The electronics pod on our drone's nose closes with a shell against a tray, and the joint must keep out hose water. 300 seals a year.

Both rims are 3 mm wide and follow the same outline. It is the outer edge of three rounded rectangles laid over each other: 320 x 166 (radius 38) centred on the datum, 114 x 204 (radius 16) centred 2 below it, and 418 x 94 (radius 16) centred 3 above.

Twelve screws draw the halves onto hard spacers, 8 mm across and 2 mm long, which fix the gap. They stand at x = ±34, y = 93 and -97; x = ±110, y = 76; x = ±114, y = -76; and x = ±168, y = 25 and -19. The screws' heads are outside the pod: the last four in the shell's vents, the other eight behind the tray. The rims are plastic and bend if pushed hard. The pod gets opened for repairs.

Plastic rims that run up to 94 mm between screws, and 162 mm round each end, can't press a solid rubber seal evenly, so I use soft closed-cell foam, which takes up their unevenness and no water. The spacers fix the gap at 2 mm. A 3 mm sheet is then squeezed by a third at the spacers, however hard the screws are turned, and a little less between them, where the foam pushes the rims apart.

The seal is a flat ring cut from sheet, in one piece, so it has no joints to leak. It follows the outline and is 5 mm wide, 2 mm more than the rims. The extra lies inside, so it forgives up to 2 mm of slip outward, but none inward.

Each spacer has an 8.2 mm hole. Round the eight holes near the top and bottom edges the foam widens to a 13 mm disc. Outside these holes only 2.9 mm of foam is left to seal on the 3 mm rim, and it can slip by 0.45 mm: 0.1 mm on the spacers, and 0.35 mm with their 4.2 mm bores on the 3.5 mm screws. That still leaves about 2.4 mm on the rim. The other four lie further in, so an 18 mm strip crosses each end of the ring and holds two of them. These strips also keep the long, limp ring in shape while it is laid in place.

The ring doesn't seal the screws. It seals outside them, and no rim presses the foam on their inner side, so water that gets under a head has only the hard faces of a spacer between it and the electronics. So I ask the pod's designer to put a rubber-faced sealing washer for a 3.5 mm screw under each of the twelve heads, about 1 mm thick and at most 8 mm across, so that it lies flat on the floor of the vents. It costs each screw 1 mm of its hold, which leaves at least 10 mm in the plastic. The ring needs no change for it.

The part in CadQuery (millimetres):

```python
"""Nose gasket. Foam, between the two rims and round the spacers that limit its squeeze to a third."""

import cadquery as cq

BOTH = (1, -1)
NOSE_GASKET = 2
GASKET_FOAM = 3
NOSE_SPACER = (4.2, 8, NOSE_GASKET)
NOSE_BODIES = [
    (0, [(0, 320, 166, 38), (78, 315, 161, 36), (108, 266, 140, 27)]),
    (-2, [(0, 114, 204, 16), (117, 108, 197, 14), (128, 90, 182, 10)]),
    (3, [(0, 418, 94, 16), (38, 412, 88, 14), (46, 398, 78, 10)])]
VENT_X = 168
VENT_SCREWS = (25, -19)
RIM_SCREWS = [(s * x, y) for s in BOTH for x, y in ((34, 93), (34, -97), (110, 76), (114, -76))]  # the eight near the top and bottom edges
VENT_HOLES = [(s * VENT_X, y) for s in BOTH for y in VENT_SCREWS]
VENT_Y = NOSE_BODIES[2][0]


def outline(wall):
    bodies = cq.Workplane("XY")
    for y, ((_, w, h, r), *_) in NOSE_BODIES:
        bodies = bodies.union(
            cq.Workplane("XY", origin=(0, y, 0))
            .rect(w - 2 * wall, h - 2 * wall)
            .extrude(GASKET_FOAM)
            .edges("|Z")
            .fillet(r - wall)
        )
    return bodies


vent_pads = (
    cq.Workplane("XY")
    .pushPoints([(s * VENT_X, VENT_Y) for s in BOTH])
    .rect(18, NOSE_BODIES[2][1][0][2] - 4)
    .extrude(GASKET_FOAM)
)
screw_pads = (
    cq.Workplane("XY")
    .pushPoints(RIM_SCREWS)
    .circle(NOSE_SPACER[1] / 2 + 2.5)
    .extrude(GASKET_FOAM)
)
# the foam seals outside these; the screws need sealing washers under their heads
spacer_holes = (
    cq.Workplane("XY")
    .pushPoints(VENT_HOLES + RIM_SCREWS)
    .circle(NOSE_SPACER[1] / 2 + 0.1)
    .extrude(GASKET_FOAM)
)

gasket = outline(0).cut(outline(5)).union(vent_pads).union(screw_pads).cut(spacer_holes)

result = gasket
```
